A gloved hand turns a wall-mounted isolator with this part, 90 degrees clockwise from OFF to ON at up to 2.5 N m; three padlocks with 4 to 8 mm shackles must lock it at OFF and none at ON. Turned back from OFF, it frees the cover from 21 degrees on and stops at 25; a padlock must bar this too. Measured from the cover's top and the turning axis, it fits a 10.8 mm neck, 9 to 24 mm high, with flats at y = 4.5 and -3.7 mm and a 3 mm screw pilot in its end, and turns in a fixed ring of 58.8 mm bore, 25.5 mm high, whose 8.8 mm wide arches reach 21.2 mm at -60, 60 and 180 degrees; beneath are a 16 mm thrust boss, 8.9 mm high, and a legend to be read at +y when OFF. It may stand 53 mm above the cover and works outdoors under a roof at -25 to +40 °C, 50,000 a year.

I make the handle an open dish with a grip bar across it, so that shackles pass through the wall and out over the rim. Blades from below form the arches in its wall, so the PA6 moulding needs no slides.

Three arches match the ring's at OFF. They are 12 mm wide for the 8 mm shackle. Beside the grip it must slant in about 25 degrees off the radius, which through the 5 mm of handle and ring takes 8 / cos 25° + 5 tan 25° = 11.2 mm; arches of 8.8 mm, like the ring's, would miss that by 2.4 mm. I therefore ask the ring's designer to widen its three arches to 12 mm too, as without that the 8 mm shackle stays out. At ON the nearest centres are 30 degrees apart, about 15 mm at the wall, so over 2 mm of wall still parts the arches and solid wall shuts them. A 4 mm shackle leaves (12 - 4) / 29 rad, about 16 degrees of play either way, short of the 21 that free the cover.

The grip is about 42 mm long, so 2.5 N m takes 2,500 / 42 = 60 N at each end. It rises up to 13.5 mm above the rim for a gloved hand. It is cored from below, except at the hub, where unequal flats let it fit one way only.

A 10 mm wide window at the pointer shows the legend and leaves 2 mm of floor beside the nearest arch; at 14 mm only 0.2 mm would be left.

The fixing screw goes in from the top, where a screwdriver can still reach it, so it has a one-way head, which can be driven in but not undone. A plain one could be taken out with the padlocks on. The floor's edge stands about 3.5 mm from the ring, so a 4 mm shackle would then hold the handle down by only half a millimetre, which the PA6 can spring. Off its 15 mm of neck, the handle would leave the neck free to be turned to ON. To change a handle, the screw must be drilled out.

CAD program (FreeCAD, mm):

```python
"""Handle."""

from math import acos, asin, cos, radians, sin, tan

import FreeCAD as App
import Part
from FreeCAD import Vector

DRAFT, BOX_DRAFT, SHUT_OFF, PLAY = 0.5, 1, 3, 0.2
PLATE_H = 8
LOCK_W, LOCK_H, LOCK_ANGLES = 12, 13.2, (-60, 60, 180)  # wide enough for an 8 mm shackle to slant in beside the grip
DISH_D, DISH_WALL, DISH_Z, DISH_FLOOR, DISH_TOP = 58, 2.2, 9, 11.2, 27.5
GRIP_TOP, GRIP_HOLE, GRIP_ARCH, GRIP_APEX = 41, 7.2, 300, -15
GRIP_FOOT, GRIP_CROWN = (5.6, 8.6, 17), (3.2, 6, 14.5)  # half width at the tail and at the hub, reach of the pointer
WINDOW_W, WINDOW_Y = 10, 15.5
NECK_D = 11
NECK_TOP, HANDLE_SEAT, NECK_FLATS, FLATS_OFFSET = 24, 28, 8.2, 0.4  # unequal flats: the handle fits one way
FIX_HOLE = 4  # for a 3.5 mm screw with a one-way head
Z_AXIS = Vector(0, 0, 1)


def drafted(z0, z1, d, taper=DRAFT):
    """A round prism from z0 to z1, d wide at z0 and narrowing on its way."""
    r0 = d / 2
    r1 = r0 - abs(z1 - z0) * tan(radians(taper))
    if z1 < z0:
        z0, z1, r0, r1 = z1, z0, r1, r0
    return Part.makeCone(r0, r1, z1 - z0, Vector(0, 0, z0))


def drafted_block(z0, z1, length, width, y=0, taper=DRAFT):
    """A rectangular prism from z0 to z1, centred on (0, y) and narrowing on its way."""
    wires = []
    for z, inset in ((z0, 0), (z1, abs(z1 - z0) * tan(radians(taper)))):
        a, b = length / 2 - inset, width / 2 - inset
        wires.append(Part.makePolygon([
            Vector(-a, y - b, z), Vector(a, y - b, z), Vector(a, y + b, z), Vector(-a, y + b, z), Vector(-a, y - b, z),
        ]))
    return Part.makeLoft(wires, True, True)


def arch(angle, sill, length=12):
    """The arched room for one shackle, from inside the dish outward."""
    rise = PLATE_H + LOCK_H - LOCK_W / 2 - sill
    foot = LOCK_W / 2 + rise * tan(radians(SHUT_OFF))
    a = Vector(25, -foot, sill)
    b = Vector(25, foot, sill)
    c = Vector(25, LOCK_W / 2, sill + rise)
    d = Vector(25, -LOCK_W / 2, sill + rise)
    crown = Vector(25, 0, sill + rise + LOCK_W / 2)
    outline = Part.Wire([
        Part.LineSegment(a, b).toShape(),
        Part.LineSegment(b, c).toShape(),
        Part.Arc(c, crown, d).toShape(),
        Part.LineSegment(d, a).toShape(),
    ])
    room = Part.Face(outline).extrude(Vector(length, 0, 0))
    return room.rotated(Vector(0, 0, 0), Z_AXIS, angle)


def lock_opening(angle, foot, inner, outer):
    """An arch through a round wall, open downward so that a blade of the mould's core forms it."""
    top = PLATE_H + LOCK_H + 1
    spread = 2 * (top - foot) * tan(radians(SHUT_OFF))
    blade = drafted(foot, top, outer + spread, SHUT_OFF)
    blade = blade.cut(drafted(top, foot, inner - 0.2, SHUT_OFF))
    return blade.common(arch(angle, foot))


def handle_openings():
    return [lock_opening(angle, DISH_Z, DISH_D - 2 * DISH_WALL - 0.2, DISH_D - 0.3) for angle in LOCK_ANGLES]


def grip_outline(z, sizes, wall=0):
    """The grip bar in plan: a blunt tail, widest at the hub, and a pointer."""
    tail, hub, tip = (s - wall for s in sizes)
    end = 2 * wall - DISH_D / 2 - 1
    tip_r = 1.5

    # both arcs leave the hub at (hub, 3) along y
    side_r = ((hub - tail) ** 2 + (end - 3) ** 2) / (2 * (hub - tail))
    nose_r = (hub ** 2 + (tip - 3) ** 2) / (2 * hub)
    side_angle = asin((end - 3) / side_r)
    nose_angle = acos((nose_r - hub) / (nose_r - tip_r))  # where the rounded tip begins

    def on_arc(r, angle):
        return hub - r + r * cos(angle), 3 + r * sin(angle)

    def right(p):
        return Vector(p[0], p[1], z)

    def left(p):
        return Vector(-p[0], p[1], z)

    corner, widest = (tail, end), (hub, 3)
    side = on_arc(side_r, side_angle / 2)
    nose = on_arc(nose_r, nose_angle / 2)
    shoulder = on_arc(nose_r, nose_angle)
    point = (0, 3 + (nose_r - tip_r) * sin(nose_angle) + tip_r)
    return Part.Wire([
        Part.LineSegment(left(corner), right(corner)).toShape(),
        Part.Arc(right(corner), right(side), right(widest)).toShape(),
        Part.Arc(right(widest), right(nose), right(shoulder)).toShape(),
        Part.Arc(right(shoulder), right(point), left(shoulder)).toShape(),
        Part.Arc(left(shoulder), left(nose), left(widest)).toShape(),
        Part.Arc(left(widest), left(side), left(corner)).toShape(),
    ])


def neck_flats(z0, z1, play=0):
    neck = drafted(z0, z1, NECK_D - PLAY + play)
    return neck.common(drafted_block(z0, z1, 2 * NECK_D, NECK_FLATS + play, FLATS_OFFSET))


inside = DISH_D - 2 * DISH_WALL

grip = Part.makeLoft([grip_outline(DISH_Z, GRIP_FOOT), grip_outline(GRIP_TOP + 1, GRIP_CROWN)], True)
grip = grip.common(drafted(DISH_Z, GRIP_TOP + 2, DISH_D - 0.1, BOX_DRAFT))
# the top falls gently to the pointer
barrel = Part.makeCylinder(GRIP_ARCH, DISH_D, Vector(0, 0, -DISH_D / 2))
barrel = barrel.rotated(Vector(0, 0, 0), Vector(0, 1, 0), 90)
grip = grip.common(barrel.translated(Vector(0, GRIP_APEX, GRIP_TOP - GRIP_ARCH)))
top_face = max(grip.Faces, key=lambda f: f.CenterOfMass.z)
grip = grip.makeFillet(0.8, top_face.Edges)

# the grip is cored on both sides of its hub
hollow = Part.makeLoft([grip_outline(DISH_Z, GRIP_FOOT, 2.8), grip_outline(GRIP_TOP - 3.5, GRIP_CROWN, 2.4)], True)
hollow = hollow.cut(drafted_block(GRIP_TOP, DISH_Z, 30, 12.4))

window = drafted_block(DISH_FLOOR, DISH_Z, WINDOW_W, DISH_D, WINDOW_Y + DISH_D / 2, taper=2)
window = window.common(drafted(DISH_FLOOR, DISH_Z, inside - 1, taper=2))

handle = drafted(DISH_Z, DISH_TOP, DISH_D, BOX_DRAFT)
handle = handle.cut(drafted(DISH_TOP, DISH_FLOOR, inside, BOX_DRAFT))
handle = handle.makeFillet(0.8, [e for e in handle.Edges if e.CenterOfMass.z > DISH_TOP - 0.1])
handle = handle.cut(window)
handle = handle.fuse(grip).removeSplitter()
handle = handle.cut(hollow)
for opening in handle_openings():
    handle = handle.cut(opening)
handle = handle.cut(drafted(GRIP_TOP, HANDLE_SEAT, GRIP_HOLE))
handle = handle.cut(neck_flats(DISH_Z, NECK_TOP, 0.15))
handle = handle.cut(drafted(HANDLE_SEAT, NECK_TOP, FIX_HOLE))

result = handle
Part.show(result)
```
